Design the base of a welded frame for a 120 kg indoor circuit breaker, 2,000 a year. Measure x from the middle, y rearward from the cover's face and z up from the underside: side walls stand at x ±298 to ±302, the rear wall's inner face is at y 401, and the 1.5 mm cover is held by M8 screws at x ±286, z 17. The cubicle's M12 bolts come up at x ±260, y 70 and 345, into weld nuts with 14.8 mm spigots. Under each pole (x 0 and ±210) four M10 screws, between y 273 and 377 and 30 mm either side of the pole's middle, are tightened from below. A 25 mm buffer is put in from below at (110, 180), M8 screw ends reach in at (±22, 34), and the drive slides in from the front, 6 mm up, between x -64 and 64.

The plate carries 120 kg on four bolts and is welded to walls on three sides, so 4 mm mild steel S235, laser-cut and bent once, is enough. The front edge turns up 30 mm, which stiffens it and gives the cover's nuts a seat. It is cut away from x -68 to 100, bend included, and the drive comes in through this gap.

Three openings of 100 x 160 mm give a driver room at the pole screws. The outer ones would end at x ±260, exactly on the rear bolts. Each opening is therefore waisted by a land of 18 mm radius round the bolt, which leaves a whole hole and a whole seat for the nut. The waist is on both sides of all three, so one cover fits each.

Bolt holes are 14.8 mm for the nuts' spigots. The buffer gets 29 mm, and the M8 screw ends 11 mm.

CAD program (build123d, mm):

```python
"""Floor plate."""

from math import atan2, cos, degrees, radians, sin
from build123d import *

def polar(centre, radius, angle):
    return (centre[0] + radius * cos(radians(angle)), centre[1] + radius * sin(radians(angle)))


def heading(a, b):
    return degrees(atan2(b[1] - a[1], b[0] - a[0]))


CLEAR = {3: 3.4, 4: 4.5, 5: 5.5, 6: 6.6, 8: 9, 10: 11, 12: 13.5, 16: 17.5}
WELD_NUTS = {6: (11, 5, 8), 8: (14, 6.5, 10.5), 12: (19, 10, 14.8)}  # DIN 929: flats, height, hole in the sheet
SIDES = (-1, 1)
WIDTH = 604
DEPTH = 405
POLE_PITCH = 210
POLES = (-POLE_PITCH, 0, POLE_PITCH)
SHEET, SHEET_BEND = 4, 4  # the cut edges of frame and cover are brushed to R0.3 in the flat, and drawn square
COVER_T = 1.5
HALF = WIDTH / 2
SILL_Z = 30
SILL_GAP = (-68, 100)  # the drive passes here
MOUNTS = [(s * 260, y) for y in (70, 345) for s in SIDES]  # four M12 on 520 x 275
HATCH_Y = 311
HATCH = (100, 160)
HATCH_CORNER, MOUNT_LAND_R, MOUNT_LANDS = 8, 18, [(s * HATCH[0] / 2, MOUNTS[-1][1] - HATCH_Y) for s in SIDES]  # the floor reaches into a hatch round a rear mount
COVER_SCREWS = [(s * 286, 17) for s in SIDES]
BUFFER_X = 110
BUFFER_D = 25
BUFFER_Y = 180
SHIM_T, MODULE_PAD = 2, (80, 40, 10)  # shims are chosen from 0.5 to 4
BLOCK = (40, 20)
BLOCK_BOLT_X = 22
FLOOR_BLOCK = (34, SHEET + MODULE_PAD[2] + SHIM_T + BLOCK[1] / 2)
BLOCK_BOLTS = [(s * BLOCK_BOLT_X, 0) for s in SIDES]


def outline(*corners, plane=Plane.XY):
    """A closed outline; a third number rounds that corner."""
    points = [c[:2] for c in corners]
    area = sum(a[0] * b[1] - b[0] * a[1] for a, b in zip(points, points[1:] + points[:1]))
    with BuildSketch() as sketch:
        Polygon(*(points if area > 0 else points[::-1]), align=None)
        for u, v, radius in (c for c in corners if len(c) == 3):
            fillet(sketch.vertices().sort_by_distance((u, v, 0))[0], radius)
    return plane * sketch.sketch


def folded(line, t, radius, plane=Plane.XY):
    """Section of bent sheet; the metal lies to the left of the line."""
    ways = [heading(a, b) for a, b in zip(line, line[1:])]
    near, far = [line[0]], [polar(line[0], t, ways[0] + 90)]
    for corner, before, after in zip(line[1:], ways, ways[1:]):
        turn = (after - before + 180) % 360 - 180
        near.append((*corner, radius + t * (turn > 0)))
        far.append((*polar(corner, t / cos(radians(turn / 2)), before + turn / 2 + 90), radius + t * (turn < 0)))
    return outline(*near, line[-1], polar(line[-1], t, ways[-1] + 90), *far[::-1], plane=plane)


def holes(d, *places, depth=None, plane=Plane.XY):
    """Holes in the piece that is being built, square to the plane."""
    with Locations(plane), Locations(*places):
        Hole(d / 2, depth)


def cut_box(x, y, z):
    """Takes the room between three pairs of limits out of the piece that is being built."""
    with Locations((sum(x) / 2, sum(y) / 2, sum(z) / 2)):
        Box(abs(x[1] - x[0]), abs(y[1] - y[0]), abs(z[1] - z[0]), mode=Mode.SUBTRACT)


def hatch_outline(gap=0):
    """Its waist leaves each rear mount a whole hole and a whole seat for its nut; it has one on both sides, so that one cover fits all three."""
    with BuildSketch() as hatch:
        Rectangle(*(size - 2 * gap for size in HATCH))
        with Locations(*MOUNT_LANDS):
            Circle(MOUNT_LAND_R + gap, mode=Mode.SUBTRACT)
        fillet(hatch.vertices().filter_by(lambda corner: abs(corner.X) > HATCH[0] / 2 - HATCH_CORNER), HATCH_CORNER - gap)
    return hatch.sketch


with BuildPart() as plate:
    extrude(folded([(COVER_T, SILL_Z), (COVER_T, 0), (DEPTH - SHEET, 0)], SHEET, SHEET_BEND, Plane.YZ), HALF, both=True)
    cut_box(SILL_GAP, (0, 12), (0, SILL_Z))
    with BuildSketch():
        with Locations(*[(x, HATCH_Y) for x in POLES]):
            add(hatch_outline())
    extrude(amount=SHEET, mode=Mode.SUBTRACT)
    holes(WELD_NUTS[12][2], *MOUNTS)
    holes(BUFFER_D + 4, (BUFFER_X, BUFFER_Y))
    holes(CLEAR[10], *[(x, FLOOR_BLOCK[0]) for x, _ in BLOCK_BOLTS])
    holes(WELD_NUTS[8][2], *COVER_SCREWS, plane=Plane.XZ)

result = plate.part
```
